A cabinet's side wall is 1.5 mm aluminium sheet over an opening 620 mm wide and 515 mm high, and it drums when touched, which disturbs a balance inside. We need something on its inner face, about halfway up, that quietens it. The wall has three 4.5 mm holes there, one in the middle and one 250 mm to each side, for M4 × 8 screws from outside. Frame posts bound the opening at both ends. At that height a fixed shelf inside the cabinet ends 16 mm from the wall's inner face. It is seen through the doors and should match the painted wall. Each machine has two such walls, so the yearly need is 40.

With 16 mm to the shelf, a 20 mm angle would not go in, so I use flat bar, 20 × 6 mm, which leaves 10 mm free. Width for width, 6 mm of aluminium is (6 / 1.5)³ = 64 times as stiff as the sheet. But the bar is only 20 mm wide and the sheet 515 mm high, so along the wall it adds 64 × 20 / 515 = 2.5 times the sheet's own stiffness, and the posts don't hold its ends. It stiffens the middle but doesn't break the panel's large free area in two, which can still drum as one.

So the bar can't be relied on to quieten the wall by itself, and I fit damping with it: two pieces of foil-faced butyl damping sheet, 2 mm thick and 300 × 140 mm, stuck to the wall's inner face, one above the bar and one below, 5 mm from its edges and centred on its length. They cover 2 × 300 × 140 / (620 × 515) = 26% of the free sheet, and about a quarter is usually enough to stop a thin panel drumming. They go on after the wall is powder coated, as butyl wouldn't stand the oven, and the foil is then painted to match. They are cut from bought sheet, 80 pieces a year, so the model is of the bar alone.

The bar is 6061-T6, sawn to 618 mm, so it drops between the posts with 1 mm at each end. Being aluminium like the wall, it grows with it and doesn't buckle the sheet when the room warms.

Three M4 threads go right through. An 8 mm screw passes 1.5 mm of sheet and fills the full 6 mm of thread. The bar is powder coated like the wall, with the threads masked.

The model, in CadQuery:

```python
"""Side stiffener."""

import cadquery as cq

DEPTH = 720
PROFILE = 50
SIDE_RAIL = DEPTH - 2 * PROFILE
STIFFENER_W = 20
STIFFENER_T = 6
SIDE_STIFFENER_Y = (-250, 0, 250)

length = SIDE_RAIL - 2
screws = SIDE_STIFFENER_Y

# Two damping sheets, 300 x 140 x 2, are stuck to the wall above and below this bar
result = (
    cq.Workplane("XY")
    .box(length, STIFFENER_W, STIFFENER_T, centered=(True, True, False))
    .faces(">Z")
    .workplane(origin=(0, 0, STIFFENER_T))
    .pushPoints([(x, 0) for x in screws])
    .hole(4)
)
```
